- Carries one rotor boom of a survey drone under its two wing spars.
- Datum: front spar axis. Both spars are 14 mm carbon tubes, parallel and level; the second lies 85 mm aft.
- The boom is a 16 mm square carbon tube running fore and aft, square to the spars, its top face 16 mm below their axes. It must come off for repair.
- Power leads turn down beside the boom, centred 40 mm aft of the datum. Keep 38 mm of the boom's length clear for their guard, which may straddle anything up to 2 mm high.
- Rotor load: 30 N upward, 530 mm aft of the datum.
- Landing load: both feet of one side catch, 115 N each, 161 mm below the boom's top face. That twists the boom with 37 N m about its length.
- The position along the spars must be repeatable.
- 240 a year.

The twist from a bad landing governs. The rotor puts 30 x 445 / 85 = 157 N on the front spar and 187 N on the rear one, which is modest.

I mill one piece from 6061-T6: two rings on a common base, 16 mm wide like the boom. Gripping both spars stops it rotating about either. The rings have 14.2 mm bores for adhesive and 1.6 mm walls. If those walls alone took half the twist, 18.5 N m over 137 mm³ would give 135 MPa, about half of yield.

Each ring stands on a foot 32 mm long and 5.5 thick, with two M3 threads 24 mm apart. The twist prying over half the boom's width loads each of the four bolts with about 1.2 kN, which M3 steel carries. Between the feet only a 2 mm bar remains, so the guard fits astride it. A 3.1 mm hole under the front ring takes a dowel that fixes the place along the spar.

CAD program (FreeCAD, mm):

```python
"""Saddle. Bonded on both spars (along z), which clock it, and set by a dowel in the front one; the boom's tube is bolted under it (-y)."""

import FreeCAD as App
import Part
from FreeCAD import Vector

TUBE = 16
TUBE_Z = 153
SPAR_Z = 177
SPAR_D = 14
FRONT_SPAR_Y = -110
MAIN_SPAR_Y = -25
SADDLE_WIDE, SADDLE_LONG, SADDLE_RING, SADDLE_FOOT, SADDLE_BAR, SADDLE_BOLTS, SADDLE_DOWEL = TUBE, 32, 17.4, 5.5, 2, 24, (3, 10)


def rod(d, start, end):
    way = Vector(*end) - Vector(*start)
    return Part.makeCylinder(d / 2, way.Length, Vector(*start), way)


TUBE_TOP = TUBE_Z + TUBE / 2


def make_collar(long, foot, low):
    """A ring round a spar on a foot, which runs from one depth under the spar's axis down to another."""
    r = SADDLE_RING / 2
    z = -SADDLE_WIDE / 2
    top = Part.Arc(Vector(r, 0, z), Vector(0, r, z), Vector(-r, 0, z)).toShape()
    sides = Part.makePolygon([
        Vector(-r, 0, z),
        Vector(-r, -foot, z),
        Vector(-long / 2, -foot, z),
        Vector(-long / 2, -low, z),
        Vector(long / 2, -low, z),
        Vector(long / 2, -foot, z),
        Vector(r, -foot, z),
        Vector(r, 0, z),
    ])
    collar = Part.Face(Part.Wire([top] + sides.Edges)).extrude(Vector(0, 0, SADDLE_WIDE))
    corners = [
        e for e in collar.Edges
        if abs(e.CenterOfMass.z) < 0.01
        and abs(e.CenterOfMass.y + foot) < 0.01
        and abs(e.CenterOfMass.x) < long / 2 - 1
    ]
    return collar.makeFillet(3.2, corners)


SADDLE_DROP = SPAR_Z - TUBE_TOP
SPAR_PITCH = MAIN_SPAR_Y - FRONT_SPAR_Y
SADDLE_THREADS = [x + way * SADDLE_BOLTS / 2 for x in (0, SPAR_PITCH) for way in (-1, 1)]


def make_saddle():
    """A collar for each spar, and a bar between their feet."""
    bar = SADDLE_DROP - SADDLE_BAR
    collar = make_collar(SADDLE_LONG, SADDLE_DROP - SADDLE_FOOT, SADDLE_DROP)
    link = Part.makeBox(SPAR_PITCH, SADDLE_BAR, SADDLE_WIDE, Vector(0, -SADDLE_DROP, -SADDLE_WIDE / 2))
    saddle = collar.multiFuse([collar.translated(Vector(SPAR_PITCH, 0, 0)), link]).removeSplitter()
    corners = [
        e for e in saddle.Edges
        if abs(e.CenterOfMass.z) < 0.01 and abs(e.CenterOfMass.y + bar) < 0.01
    ]
    return saddle.makeFillet(3.2, corners)


part = make_saddle()
for x in (0, SPAR_PITCH):
    part = part.cut(Part.makeCylinder(SPAR_D / 2 + 0.1, SADDLE_WIDE, Vector(x, 0, -SADDLE_WIDE / 2)))
for x in SADDLE_THREADS:
    part = part.cut(rod(3, (x, -30, 0), (x, 0, 0)))  # M3
part = part.cut(rod(SADDLE_DOWEL[0] + 0.1, (0, -30, 0), (0, 0, 0)))

result = part
Part.show(result)
```
